A small humanoid robot carries its computer boards upright in its back, and this part closes them in, cools them and keeps falls off them. From the centre line, the deck's rear edge and the deck's underside: M2 screws come down through the deck 20 mm either side, 6.3 forward. The side plates, outer faces 45.5 either side, take one M2 screw each: left 24.3 forward and 53.5 down, right 16.8 forward and 64 down. The rear board's face is 10.8 forward, with parts up to 8.8 high. A 25 x 25 x 7 fan sits 12.5 left, 27 down. A key is 34.2 left, 14.7 down. Two lamps are 26.8 left, 34.5 and 38.5 down. USB sockets face right, from 11.9 forward, their lowest edge 57.3 down. A switch of 21 x 15 is 27 right, 80.5 down, and a 10 mm charging socket is central, 83.5 down. Arm leads 1.6 thick leave under the deck. Yearly need: 1,000.

Nothing may press on the boards, so the cover hangs only on the deck and the side plates. It is a channel of 1.5 mm 5052-H32, laser-cut and bent, 94 mm wide outside.

Its back stands 0.2 mm behind the deck's edge, so in a fall the edge backs it, though the fan's screw heads stand 2 mm out and can touch first. That leaves 11 mm over the board, enough for the 8.8 mm parts and for the fan and its nuts with 2.4 to spare. Two tabs under the deck have holes of 4.25 +0.08 mm for clinch nuts: an M2 nut's shank can measure 4.22, and it needs a hole of 4.25 to 4.33. One of 4.2 would be 0.05 too small.

The right side stops 10.8 forward, behind the USB sockets, and a tongue below them reaches its screw. Both sides end 2.2 below the deck, which lets the arm leads out. The lower edge is notched round the switch and ends 1 mm above the charging socket.

Slots over the fan and beside it pass the air, a 6 mm hole gives access to the key, and two of 2.5 mm show the lamps.

The part in CadQuery (millimetres):

```python
"""Back cover. Screwed to the side plates and under the deck, whose edge backs it in a fall. The right side is open at the computer's sockets.
x runs to the robot's left, y backward and z up; the deck's rear edge is at y = 47.8 and its underside at z = 120.5."""

import math

import cadquery as cq

T = 1.5
R = T  # inside bend radius: one thickness
B = R + T  # from a flange's outside to the start of its bend
RELIEF = 1.5
M2_CLEAR = 2.2
CLINCH_D = 4.25  # hole for an M2 clinch nut, +0.08 and nothing under
TRUNK = 1.6
DECK_Z = 122
TORSO_X = 47
COVER_EDGE, COVER_FOOT = 15, 62
BACK_Y, BACK_TOP, APRON = 49.5, DECK_Z - T - TRUNK - 0.6, (30, 43)  # the arm leads leave between the deck and the back cover's sides
BACK_SCREWS = {1: (23.5, 67), -1: (31, 56.5)}  # left and right; the right one lies under the computer's sockets
BACK_TABS = [(-20, 41.5), (20, 41.5)]
BACK_TAB_W = 10
BULKHEAD_Y = 13
SWITCH_AT = (-27, 40)
PI_T = 1.4
PI_CORNER = (42, 61.5)
PI_CHIP = (29.5, 32)
HAT_T = 1.6
CLINCH_L, STACK = 6, 15  # standoffs: under the computer, and under the expansion board, whose plugs pass over the USB sockets
PI_Y = BULKHEAD_Y + CLINCH_L
HAT_Y = PI_Y + PI_T + STACK
HAT_KEY, HAT_LAMPS = (7.8, 44.3), [(15.2, 20.5), (15.2, 24.5)]
FAN_HOLES = 20
FAN_AT = (PI_CORNER[0] - PI_CHIP[0], PI_CORNER[1] + PI_CHIP[1])


def level(z):
    """A wall from z to z + T, drawn in x and y."""
    return cq.Workplane("XY", origin=(0, 0, z))


def front(y):
    """A wall from y to y - T, drawn in x and z."""
    return cq.Workplane("XZ", origin=(0, y, 0))


def side(x):
    """A wall from x to x + T, drawn in y and z."""
    return cq.Workplane("YZ", origin=(x, 0, 0))


def profile(*corners):
    """A polygon; a corner's third number is its radius."""
    points = [c[:2] for c in corners]
    shape = cq.Sketch().polygon(points + points[:1])
    for x, y, radius in (c for c in corners if len(c) == 3):
        shape = shape.reset().vertices(cq.selectors.NearestToPointSelector((x, y, 0))).fillet(radius)
    return shape.reset()


def both(*corners):
    """The corners of a right half, then those of its mirror image."""
    return (*corners, *((-c[0], *c[1:]) for c in reversed(corners)))


def bend(hinge, length):
    """A quarter bend around the workplane's origin, from its x axis to its y axis."""
    c = math.sqrt(0.5)
    return (
        hinge.moveTo(R, 0)
        .lineTo(B, 0)
        .threePointArc((B * c, B * c), (0, B))
        .lineTo(0, R)
        .threePointArc((R * c, R * c), (R, 0))
        .close()
        .extrude(length)
    )


def on_boards(*points):
    """Places on the boards, as x and z of the torso."""
    return [(PI_CORNER[0] - x, PI_CORNER[1] + y) for x, y in points]


def fan_points():
    return [(FAN_AT[0] + x, FAN_AT[1] + z) for x in (-FAN_HOLES / 2, FAN_HOLES / 2) for z in (-FAN_HOLES / 2, FAN_HOLES / 2)]


half, root, foot, tab = TORSO_X - B, BACK_Y - B, PI_CORNER[1] - 1, DECK_Z - T - B
(screw_y, screw_z), (apron, hem), sockets = BACK_SCREWS[-1], APRON, HAT_Y + HAT_T
inner, outer, rail = BACK_TABS[1][0] - BACK_TAB_W / 2, BACK_TABS[1][0] + BACK_TAB_W / 2, screw_z - 5
top = both((half, BACK_TOP), (half, DECK_Z, 1), (outer + RELIEF, DECK_Z), (outer + RELIEF, tab - 1), (outer, tab - 1), (outer, tab), (inner, tab),
           (inner, tab - 1), (inner - RELIEF, tab - 1), (inner - RELIEF, DECK_Z))
notch_x, notch_z = SWITCH_AT[0] + 12, SWITCH_AT[1] + 9

# vents, key, lamps and the notch for the main switch
cover = (
    front(BACK_Y)
    .placeSketch(profile((apron, hem, 4), (apron, foot - 4, 2), (half, foot), *top, (-half, rail), (-apron, notch_z, 2),
                         (notch_x, notch_z, 2), (notch_x, hem, 2)))
    .extrude(T)
    .pushPoints(fan_points()).circle(M2_CLEAR / 2).cutThruAll()
    .pushPoints(on_boards(HAT_KEY)).circle(6 / 2).cutThruAll()
    .pushPoints(on_boards(*HAT_LAMPS)).circle(2.5 / 2).cutThruAll()
)
for k in range(-2, 3):
    reach = 5 if abs(k) == 2 else 9.5
    cover = cover.pushPoints([(FAN_AT[0] + 4.5 * k, FAN_AT[1])]).slot2D(2 * reach + 2.8, 2.8, 90).cutThruAll()
cover = (
    cover.pushPoints([(x, FAN_AT[1]) for x in range(-34, -9, 6)]).slot2D(28 + 3.2, 3.2, 90).cutThruAll()
    .pushPoints([(-22, 71), (22, 71)]).slot2D(24 + 3.2, 3.2).cutThruAll()
)

left_side = (
    side(TORSO_X - T)
    .placeSketch(profile((root, foot), (root, BACK_TOP), (COVER_EDGE, BACK_TOP, 1), (COVER_EDGE, COVER_FOOT, 2)))
    .extrude(T)
    .pushPoints([BACK_SCREWS[1]]).circle(M2_CLEAR / 2).cutThruAll()
    .pushPoints([(31, 69), (37, 69)]).circle(2.8 / 2).cutThruAll()
)
left_bend = bend(cq.Workplane("XY", origin=(half, root, foot)), BACK_TOP - foot)
cover = cover.union(left_bend).union(left_side)

right_side = (
    side(-TORSO_X)
    .placeSketch(profile((root, rail), (root, BACK_TOP), (sockets, BACK_TOP, 1), (sockets, screw_z + 5, 1), (screw_y - 5, screw_z + 5, 3),
                         (screw_y - 5, rail, 3)))
    .extrude(T)
    .pushPoints([BACK_SCREWS[-1]]).circle(M2_CLEAR / 2).cutThruAll()
)
right_hinge = cq.Plane(origin=(-half, root, BACK_TOP), xDir=(-1, 0, 0), normal=(0, 0, -1))
cover = cover.union(bend(cq.Workplane(right_hinge), BACK_TOP - rail)).union(right_side)

for x, y in BACK_TABS:
    left, right = x + BACK_TAB_W / 2, x - BACK_TAB_W / 2
    flange = (
        level(DECK_Z - 2 * T)
        .placeSketch(profile((left, root), (right, root), (right, y - 5, 2), (left, y - 5, 2)))
        .extrude(T)
        .pushPoints([(x, y)]).circle(CLINCH_D / 2).cutThruAll()
    )
    cover = cover.union(bend(cq.Workplane("YZ", origin=(right, root, tab)), BACK_TAB_W)).union(flange)

result = cover
```
